Please join two skirt plates at a corner of a paint hood. Both are 3 mm aluminium, stand upright and meet edge to edge at 162.4°, measured inside the hood. Your part sits inside that corner.

Datum is the plates' lower edge. Each plate has two 5.5 mm holes, 12 mm from the corner line, at heights of 35 and 69 mm. M5 × 8 button screws go in from outside, and the fitter should not have to hold nuts behind them. Inside the corner a floor plate's top lies at 24.6 mm; the skirt plates end at 86 mm.

A knock against the hood may load the joint with 500 N. It gets wet with rain, paint and cleaner. Four corners a hood, 48 pieces a year.

With no nuts behind, the part itself has to hold the threads. That decides the material: 3.04 mm stainless steel 316 gives M5 nearly four turns (3.04 / 0.8), and these hold better in steel than in soft aluminium sheet. It also stands the cleaner unpainted.

The shape is a strip with one bend of 17.6°, so both legs lie flat on their plates. It is laser-cut and bent, and the four holes are tapped in a jig. The outside of the bend has a radius of 6.2 mm, which keeps it clear of the plates' sharp inner corner.

Each leg is 20 mm long, so 8 mm of metal lies beyond the screw line. The strap is 50 mm high, from 27 to 77 mm: 8 mm past each screw, and 2.4 mm clear of the floor. A 500 N knock shared by the two screws in one leg is 250 N each, little for M5.

The part in build123d (millimetres):

```python
"""Band strap."""

from functools import cache
from math import atan2, cos, degrees, dist, radians, sin
from build123d import *

PLATE_3 = 3.04


def polar(radius, *angles):
    return [(radius * cos(radians(a)), radius * sin(radians(a))) for a in angles]


def flipped(points):
    return [(-x, y) for x, y in reversed(points)]


BAND = [(322, 64), (171, 168), (0, 220)]  # one quarter of the band's inside
FLANK_SLANT, SKIRT_SLANT = (degrees(atan2(b[1] - a[1], a[0] - b[0])) for a, b in zip(BAND, BAND[1:]))
STRAP_BOLT, STRAP_BOLT_Z, STRAP_LEG, STRAP_Z, STRAP_BEND = 12, (35, 69), 20, (27, 77), 3.2  # flank and skirt are screwed to a strap inside their corner
UP = (Align.CENTER, Align.CENTER, Align.MIN)


def anticlockwise(points):
    points = [p for p, q in zip(points, [*points[1:], points[0]]) if dist(p, q) > 1e-6]
    area = sum(p[0] * q[1] - p[1] * q[0] for p, q in zip(points, points[1:] + points[:1]))
    return points if area > 0 else points[::-1]


def rounds(points, d, low, high, plane=Plane.XY, mode=Mode.ADD):
    """Round bosses between two heights over a plane."""
    with Locations(*[plane.location * Pos(x, y, low) for x, y in points]):
        Cylinder(d / 2, high - low, align=UP, mode=mode)


def holes(points, d, low, high, plane=Plane.XY):
    rounds(points, d, low, high, plane, Mode.SUBTRACT)


STRAP_ANGLE = FLANK_SLANT - SKIRT_SLANT
STRAP_FACES = [Plane(Rot(0, side * STRAP_ANGLE / 2, 0) * Pos(side * STRAP_BOLT, 0)) for side in (1, -1)]
STRAP_HOLES = [(0, z) for z in STRAP_BOLT_Z]


@cache
def make_band_strap():  # y runs up the band's inside corner, z outward
    (reach, drop), (back, sink) = polar(STRAP_LEG, STRAP_ANGLE / 2)[0], polar(PLATE_3, 90 - STRAP_ANGLE / 2)[0]
    leg = [(reach, -drop), (reach - back, -drop - sink)]
    with BuildPart() as strap:
        with BuildSketch(Plane.XZ.offset(-STRAP_Z[1])) as section:
            Polygon(*anticlockwise([(0, 0), *leg, (0, -PLATE_3 / cos(radians(STRAP_ANGLE / 2))), *flipped(leg)]), align=None)
            fillet(section.vertices().sort_by_distance((0, -PLATE_3, 0))[0], STRAP_BEND)
            fillet(section.vertices().sort_by_distance((0, 0, 0))[0], STRAP_BEND + PLATE_3)
        extrude(amount=STRAP_Z[1] - STRAP_Z[0])
        for face in STRAP_FACES:
            holes(STRAP_HOLES, 5, -PLATE_3, 0, face)
    return strap.part


result = make_band_strap()
```
